This part hangs a sprue gripper's air cylinder under the shoe of a robot's column. Taking the column's axis on the shoe's underside as datum, M5 screws come down through the shoe at 6 mm by 24 mm either way, and two 4 mm dowels stand out 6 mm at 22.5 mm to either side. The cylinder's upper face lies 37 mm below; it is 36 mm square and 70 mm long, and four M4 x 100 screws on a 22 mm square pass through it into the gripper's head. A jammed gripper can be pushed sideways with 780 N at its tips, 211 mm below the datum. Yearly need: 400.

The shoe's pattern is wide and the cylinder is narrow and sits 37 mm lower. So the part is a flange with a neck: 54 x 58 x 16 mm on top, and 36 mm square for the remaining 21 mm, matching the cylinder. Making it all one block would only add mass to an arm that moves fast.

The M4 screws run down the neck. After 70 mm of cylinder and 10 mm of thread in the head, 20 mm of their length is left for this part, so the heads are sunk 17 mm from the top.

At the neck's root the jam gives 780 x 0.195 = 152 N m, about 24 MPa in 6061 beside the sunk heads. The flange's M5 threads see up to 1.8 kN each and are cut through its full 16 mm. Two 4.1 mm holes take the dowels, which keep the jaws square to the press. It is milled from plate in two set-ups.

The part in CadQuery (millimetres):

```python
"""Gripper mount."""

import cadquery as cq

CLEAR = {3: 3.4, 4: 4.5, 5: 5.5, 6: 6.6, 8: 9, 10: 11, 12: 13.5, 16: 18}
COUNTERBORE = {4: 8.2, 5: 9.5, 6: 11, 8: 14}
COLUMN_W = 54
SHOE_T = 12
MOUNT_T = 16
MOUNT_SCREWS = [(x, y) for x in (-6, 6) for y in (-24, 24)]
SHOE_DOWELS, SHOE_DOWEL_D, SHOE_DOWEL_L = [(-22.5, 0), (22.5, 0)], 4, 24  # through the shoe, into column and mount
TIE_GRIP = 90
GRIPPER_NECK = 21
GRIPPER_CYLINDER_W, GRIPPER_CYLINDER_L, GRIPPER_TIES = 36, 70, [(x, y) for x in (-11, 11) for y in (-11, 11)]  # the face of ISO 21287, bore 20

neck = (
    cq.Workplane("XY")
    .rect(GRIPPER_CYLINDER_W, GRIPPER_CYLINDER_W)
    .extrude(-MOUNT_T - GRIPPER_NECK)
    .edges("|Z")
    .fillet(3)
)

mount = (
    cq.Workplane("XY")
    .rect(COLUMN_W, 58)
    .extrude(-MOUNT_T)
    .edges("|Z")
    .fillet(4)
    .union(neck)
    .faces(">Z")
    .workplane(origin=(0, 0, 0))
    .tag("top")
    .pushPoints(MOUNT_SCREWS)
    .hole(5)
    .workplaneFromTagged("top")
    .pushPoints(GRIPPER_TIES)
    .cboreHole(CLEAR[4], COUNTERBORE[4], MOUNT_T + GRIPPER_NECK + GRIPPER_CYLINDER_L - TIE_GRIP)
    .workplaneFromTagged("top")
    .pushPoints(SHOE_DOWELS)
    .hole(SHOE_DOWEL_D + 0.1, (SHOE_DOWEL_L - SHOE_T) / 2 + 2)
)

result = mount
```
